- Covers the top of a drive wheel inside a warehouse vehicle, and keeps thrown dirt off the electronics above.
- Datum: the wheel's middle, on its axle, with the wheel level.
- Wheel: 150 mm across, 50 wide. It rises up to 9 mm over bumps.
- Electronics begin 100 mm above the axle.
- Inboard, the foot of an aluminium tray offers support: its top is 77 mm above the axle, from 29 to 63 mm inboard. The bed under it ends 28 mm inboard. Below the bed, the arm that carries the wheel swings up and down; its outer face is 28 mm inboard too.
- Outboard, a side frame stands 43 mm away.
- The wheel comes out sideways without removing the guard.
- No load but dirt and a cable's weight.
- 400 a year; one shape for right and left.

Between the risen wheel, 84 mm above the axle, and the electronics at 100 there is 16 mm. A thin sheet fits: its underside lies at 89, which leaves about 5 mm over the tyre and 9.5 below the electronics.

I use 1.5 mm DC01 steel, laser-cut and bent twice. The middle is flat for 80 mm. From there two wings of 60 mm slope down at 45°, past the front and back of the wheel, where dirt flies off. A curved guard would need rolling and cover no more.

The sheet spans the tyre's width, from 26 mm inboard to 30 outboard. The wings start just outside the bed's edge, so they can drop below its level.

Only a flat tongue, 76 mm wide, reaches inboard over the tray. Two M4 screws hold it there on 12 mm standoffs. The piece is symmetrical front to back, so turned round it fits the other side.

The part in CadQuery (millimetres):

```python
"""Wheel guard, as it lies on the right. x = 0 is the vehicle's middle, and the wheel's middle is at x = 240; y = 0 is over the axle; z = 0 is the underside of the flat, 89 above the axle."""

import math
import cadquery as cq


def sin(angle):
    return math.sin(math.radians(angle))


def cos(angle):
    return math.cos(math.radians(angle))


SIDES = (1, -1)  # front, back
CLEAR = {3: 3.4, 4: 4.5, 5: 5.5, 6: 6.6, 8: 9, 10: 11, 12: 13.5}
ARM_X = 206
ARM_T = 12
GUARD_T = 1.5
GUARD_X0 = 188
GUARD_X1 = 270
GUARD_FLAT = 40
GUARD_WING = 60
GUARD_SCREW_Y = 31
TRAY_SCREW_X = 197
GEAR_X = ARM_X - ARM_T / 2


def make_wheel_guard():
    t, knee = GUARD_T, GUARD_FLAT + GUARD_WING * cos(45)
    x = GEAR_X + ARM_T + 2
    tip = t / 2 - GUARD_WING * sin(45)
    miter = t / 2 * math.tan(math.radians(45 / 2))

    # one wing, from the underside of its bend round to the top
    wing = [
        (GUARD_FLAT - miter, 0),
        (knee - t / 2 * sin(45), tip - t / 2 * cos(45)),
        (knee + t / 2 * sin(45), tip + t / 2 * cos(45)),
        (GUARD_FLAT + miter, t),
    ]
    guard = (
        cq.Workplane("YZ")
        .workplane(offset=x)
        .polyline(wing + [(-y, z) for y, z in reversed(wing)])
        .close()
        .extrude(GUARD_X1 - x)
    )
    # inside, then outside of the bends
    guard = guard.edges("|X and >>Z[-2]").fillet(t)
    guard = guard.edges("|X and >Z").fillet(2 * t)

    tab = cq.Workplane("XY", origin=(GUARD_X0, 0, 0)).box(
        x - GUARD_X0, 2 * GUARD_FLAT - 4, t, centered=(False, True, False)
    )
    return (
        guard.union(tab)
        .faces(">Z")
        .workplane(origin=(0, 0, 0))
        .pushPoints([(TRAY_SCREW_X, s * GUARD_SCREW_Y) for s in SIDES])
        .hole(CLEAR[4])
    )


result = make_wheel_guard()
```
